Please draw the knob for the autoclave's drain tap, 4,000 a year. It is in plain view on the side of a polished unit and is turned a quarter turn with wet fingers.

Measure up from the tap's centre. The tap's axis is upright, 15 mm out from the unit's wall. The tap's barrel is 19 mm across and ends at 22 mm. A stop pin at 17 mm sticks out to radius 9.8 mm and must be kept from working out. The spindle's end is 10 mm across, with a flat 4 mm from its axis, and tops out at 32 mm; the flat is 7 mm long. An M5 x 10 screw, head 9.5 mm across and 3.7 mm high, holds the knob down, with 8 mm of it in the spindle. A soft coloured cap, 15 mm across and 3 mm deep, covers the screw. Hot water can warm the tap to 126 °C.

The D-socket, the grip and the hollow underside would take several cuts from bar. Die casting gives them in one shot, and zinc stands 126 °C where many plastics soften. Chrome matches the polished unit. The metal does get hot, so users should let the water cool first.

The knob is 28 mm across, 26 mm high, with six shallow flutes for wet fingers. It clears the unit's wall by 1 mm. The die parts at the widest line, 3 mm above the lower edge, and the outside slopes away from it both ways.

The skirt hangs down to 13 mm above the tap's centre. Its inside radius is 10 to 10.6 mm, so it turns free of the barrel and closes off the pin at 9.8 mm.

A hub inside has the D-socket, 6 mm deep and tapered for the core. A 2 mm web rests on the spindle's end and takes the screw. Above it, a 15 mm recess, 5 mm deep, holds the 3.7 mm screw head and the cap.

CAD program (FreeCAD, mm):

```python
"""Tap knob. z = 0 is its lower edge, 13 mm above the tap's centre."""

import math

import FreeCAD as App
import Part
from FreeCAD import Vector

M5_CLEAR = 5.5
EDGE = 0.5
SPINDLE_TOP = 32
SPINDLE_END = 10
SPINDLE_FLAT = 4
SPINDLE_KEY = 6
TAP_KNOB_D, TAP_KNOB_Z, TAP_KNOB_H, TAP_KNOB_WAIST, TAP_KNOB_WEB, TAP_FLUTES, INDEX_D = 28, 13, 26, 3, 2, 6, 15

O = Vector(0, 0, 0)
Z = Vector(0, 0, 1)


def revolved(*points):
    pts = [Vector(x, 0, z) for x, z in points]
    return Part.Face(Part.makePolygon(pts + pts[:1])).revolve(O, Z, 360)


def d_socket(d, flat, z, depth, draft):
    """D-shaped socket from z down, widening by the draft angle, with rounded corners."""
    y = math.sqrt((d / 2) ** 2 - flat**2)
    a = math.atan2(y, flat)
    t = depth * math.tan(math.radians(draft))
    low = z - depth

    # upper corners, and the ends of the lower flat and the lower arc
    u1, u2 = Vector(flat, -y, z), Vector(flat, y, z)
    f1, f2 = Vector(flat + t, -y, low), Vector(flat + t, y, low)
    a1 = Vector(flat + t * math.cos(a), -y - t * math.sin(a), low)
    a2 = Vector(flat + t * math.cos(a), y + t * math.sin(a), low)
    m1 = Vector(flat + t * math.cos(a / 2), -y - t * math.sin(a / 2), low)
    m2 = Vector(flat + t * math.cos(a / 2), y + t * math.sin(a / 2), low)

    top = Part.Wire([
        Part.LineSegment(u1, u2).toShape(),
        Part.Arc(u2, Vector(-d / 2, 0, z), u1).toShape(),
    ])
    bottom = Part.Wire([
        Part.LineSegment(f1, f2).toShape(),
        Part.Arc(f2, m2, a2).toShape(),
        Part.Arc(a2, Vector(-d / 2 - t, 0, low), a1).toShape(),
        Part.Arc(a1, m1, f1).toShape(),
    ])
    angle = math.degrees(a)
    faces = [
        Part.Face(top),
        Part.Face(bottom),
        Part.Face(Part.makePolygon([u1, u2, f2, f1, u1])),
        Part.LineSegment(u2, a2).toShape().revolve(O, Z, 360 - 2 * angle),
        Part.LineSegment(u2, f2).toShape().revolve(u2, Z, angle),
        Part.LineSegment(u1, a1).toShape().revolve(u1, Z, angle),
    ]
    return Part.Solid(Part.Shell(faces))


r, seat = TAP_KNOB_D / 2, SPINDLE_TOP - TAP_KNOB_Z
flute = revolved(
    (0, 0), (30.3, 0), (30, TAP_KNOB_WAIST), (30.8, TAP_KNOB_H), (0, TAP_KNOB_H)
).translated(Vector(r + 29, 0, 0))

p = revolved(
    (0, 0), (r - 2, 0), (r, TAP_KNOB_WAIST), (r - 0.8, TAP_KNOB_H), (0, TAP_KNOB_H)
)
p = p.makeFillet(4, [e for e in p.Edges if e.CenterOfMass.z > TAP_KNOB_H - 0.01])
for i in range(TAP_FLUTES):
    p = p.cut(flute.rotated(O, Z, i * 360 / TAP_FLUTES))

p = p.cut(
    revolved(
        (0, 0), (10.6, 0), (10, seat), (7, seat), (6.8, seat - SPINDLE_KEY), (0, seat - SPINDLE_KEY)
    )
)
p = p.cut(d_socket(SPINDLE_END + 0.1, SPINDLE_FLAT + 0.05, seat, SPINDLE_KEY, 2.3))
p = p.cut(Part.makeCylinder(M5_CLEAR / 2, TAP_KNOB_H))
p = p.cut(
    revolved(
        (0, seat + TAP_KNOB_WEB),
        (INDEX_D / 2 - 0.1, seat + TAP_KNOB_WEB),
        (INDEX_D / 2, TAP_KNOB_H - 2.5),
        (INDEX_D / 2, TAP_KNOB_H),
        (0, TAP_KNOB_H),
    )
)

# the three large circles on the two sides of the web
p = p.makeFillet(
    EDGE,
    [
        e
        for e in p.Edges
        if e.Length > 2 * math.pi * 6.9
        and seat - 0.01 < e.CenterOfMass.z < seat + TAP_KNOB_WEB + 0.01
    ],
)

result = p
Part.show(result)
```
